Each drum and road roller of a tracked robot turns with a shaft between two bearings, 15 x 28 x 7 mm, whose facing sides are 142 mm apart; side plates stand 12 mm beyond those faces. Drums, rollers and gears have hexagonal bores, 17.1 mm across flats in metal and 17.4 in plastic, and slide on from the end. The driving shaft passes 30 N m, while a roller's may carry 390 N at mid-span; the robot is short of mass allowance, and 16 shafts are needed a year.

Hexagon bar 17 mm across flats drives every bore without keys or cross pins. It is sawn to 160 mm, and only the two ends are turned.

Each journal is 9 mm long and 15.01 mm in diameter, so the inner ring presses on against the shoulder. The shoulders are 142 mm apart. The shaft's ends stop 3 mm short of the side plates. The hexagon's corners are chamfered at 45° to lead the gears on.

On a roller, bending is 390 x 149 / 4 = 14,500 N mm. The hexagon's section modulus is 0.104 x 17³ = 511 mm³, which gives 28 MPa. Torsion on the driving shaft is 30,000 / (0.188 x 17³) = 32 MPa. 7075-T6 leaves a wide margin for knocks from stones. A shaft weighs about 110 g, against 300 g in steel, so eight save 1.5 kg.

The model, in build123d:

```python
"""Track shaft."""

import math
from build123d import *

STEEL = 2  # thickness of the side plates
LEAD_IN = 0.5
JOURNAL = 15  # bore of the bearings
TIGHT = 0.01
PRESS_JOURNAL = JOURNAL + TIGHT
HEX = 17
BAY = 100  # from the robot's middle to the inner side plate
SIDE_IN, SIDE_OUT = BAY + STEEL, 268  # a track module's inside faces
MODULE_W = SIDE_OUT - SIDE_IN
BLOCK_T = 12
SHAFT_END = 9
TRACK_HEX = MODULE_W - 2 * BLOCK_T


def polar(radius, angle, about=(0, 0)):
    return about[0] + radius * math.cos(math.radians(angle)), about[1] + radius * math.sin(math.radians(angle))


def ring(diameter, count, start=0, about=(0, 0)):
    return [polar(diameter / 2, start + 360 * n / count, about) for n in range(count)]


def turned(profile):
    """Half section through (radius, z), ready to revolve."""
    return Plane.XZ * Face(Wire.make_polygon(profile))


def hexagon(across_flats):
    return Face(Wire.make_polygon(ring(across_flats / math.cos(math.pi / 6), 6)))


r, end = PRESS_JOURNAL / 2, TRACK_HEX / 2 + SHAFT_END
half = [(HEX, (TRACK_HEX - HEX) / 2), (HEX / 2, TRACK_HEX / 2), (0, TRACK_HEX / 2)]  # its corners are chamfered as a lead-in
with BuildPart() as shaft:
    extrude(hexagon(HEX), TRACK_HEX / 2, both=True)
    revolve(turned([*half, *[(x, -z) for x, z in half[::-1]]]), mode=Mode.INTERSECT)
    revolve(turned([(0, -end), (r - LEAD_IN, -end), (r, LEAD_IN - end), (r, end - LEAD_IN), (r - LEAD_IN, end), (0, end)]))

result = shaft.part
```
